- Leads cables through a hollow robot joint and carries the output's angle to an encoder.
- Datum: the end in the output flange, distances along the axis.
- 0 to 10 mm: flange bore, 24.96 mm.
- 10 to 33.5 mm: main bearing's inner ring and gear cup, turning with the tube: a recess of 28 mm as far as 12.5 mm, then a 26 mm bore.
- 43 to 48 mm: a rubber seal for a 25 mm shaft, spinning round the tube at 2,400 rpm.
- 48.5 to 152 mm: inside a spinning shaft of 27 mm bore.
- 154 to 158 mm: a thin ball bearing, 25 mm bore, slid on.
- 159 to 164 mm: encoder ring, 24 mm bore, with a set screw.
- Seal, bearing and ring all pass over the far end.
- Cable plugs, 10.7 mm across corners, pass through one at a time.
- Load: 65 N sideways at the bearing, no driving torque. Grease on one side of the seal.

The seal rubs at π × 0.025 × 40 = 3.1 m/s, which would soon groove soft metal. The tube is therefore C45, turned from steel tube, with the seal's track induction hardened and the land ground.

It is 164 mm long, 25 mm outside and 22 mm inside. That leaves 1 mm to the spinning shaft and ample room for the plugs. The first 10 mm are pressed into the flange, up to a 27 mm collar that sets the depth.

The land is 24.98 mm across, so the bearing slides on. It ends at 157.7 mm. Behind it the encoder's seat drops to 23.98 mm, so marks from the set screw can't spoil the land or catch the bearing.

Two 25° cones, one at the tip and one between seat and land, open the seal's lip gently. There is no flat for the lip to cross.

The part in FreeCAD (millimetres):

```python
"""Large cable tube."""

import math
import FreeCAD as App
import Part
from FreeCAD import Vector

FINE_FIT = 0.02  # play of the pilots of cup and main bearing, of the bearings that float or slide on, and of a seam's dowel across its slot
SEAL_RAMP = 25
BEARING_W, BEARING_LIP = 7, 3
SHIELD_FLANGE = 4
SHIELD_SPIGOT = 3.5
WINDING_GAP = 1.5
RING_T = 5
RING_GAP = 1
READER_T = 5
TUBE_WALL, TUBE_COLLAR, TUBE_STEP = 1.5, (1, 2), 0.5  # two such steps, each with its cone, lead the inner seal over the tube's far end

front = 82.5  # centre to the output face
web = 10  # of the output flange
gear_l = 57
gear_out = 4  # it stands out of the housing
stator = (100, 60, 26, 7)  # outside, bore, stack, end turns
shield_gap = 4  # from the bearing shield's face to the end turns
tube_d = 25
brake = (78, 16)

# stations along the module's axis
gear_face = -front - gear_out
gear_rear = gear_face + gear_l
bulkhead = gear_rear + SHIELD_FLANGE
stack_front = bulkhead + SHIELD_SPIGOT + shield_gap + stator[3]
stack_rear = stack_front + stator[2]
rear_bearing = stack_rear + stator[3] + WINDING_GAP
rear = rear_bearing + BEARING_W + BEARING_LIP
motor_ring = rear + brake[1] + RING_GAP
reader = motor_ring + RING_T + RING_GAP
output_ring = reader + READER_T + RING_GAP
web_face = gear_face - web
ring_seat = tube_d - 2 * TUBE_STEP


def tan(angle):
    return math.tan(math.radians(angle))


def bevelled(corners):
    """An (r, z) outline in which a corner given as (r, z, size) is chamfered."""
    points = []
    for k, corner in enumerate(corners):
        if len(corner) == 2:
            points.append(corner)
            continue
        for other in (corners[k - 1], corners[(k + 1) % len(corners)]):
            share = corner[2] / math.dist(corner[:2], other[:2])
            points.append(tuple(a + (b - a) * share for a, b in zip(corner[:2], other[:2])))
    return points


def section(corners):
    """The half section of a round piece, to be revolved about Z."""
    points = [Vector(r, 0, z) for r, z in bevelled(corners)]
    return Part.Face(Part.makePolygon(points + points[:1]))


def tube_stations():
    """From the output flange's end: where the ground land ends, and the far end."""
    return output_ring - RING_GAP - 0.3 - web_face, output_ring + RING_T - web_face


def tube_outline():
    """Pressed into the output flange up to its collar. The inner seal and a bearing run on the land; the encoder's set screw marks only the smaller seat behind it."""
    (rise, width), (step, end), cone = TUBE_COLLAR, tube_stations(), TUBE_STEP / tan(SEAL_RAMP)
    r, land, seat = tube_d / 2, (tube_d - FINE_FIT) / 2, (ring_seat - FINE_FIT) / 2
    return [(r - TUBE_WALL, 0, 0.3), (r, 0, 0.3), (r, web), (r + rise, web), (r + rise, web + width, 0.3), (land, web + width),
            (land, step), (seat, step + cone), (seat, end - cone), (seat - TUBE_STEP, end), (r - TUBE_WALL, end, 0.2)]


tube = section(tube_outline()).revolve(Vector(0, 0, 0), Vector(0, 0, 1), 360)

result = tube
Part.show(result)
```
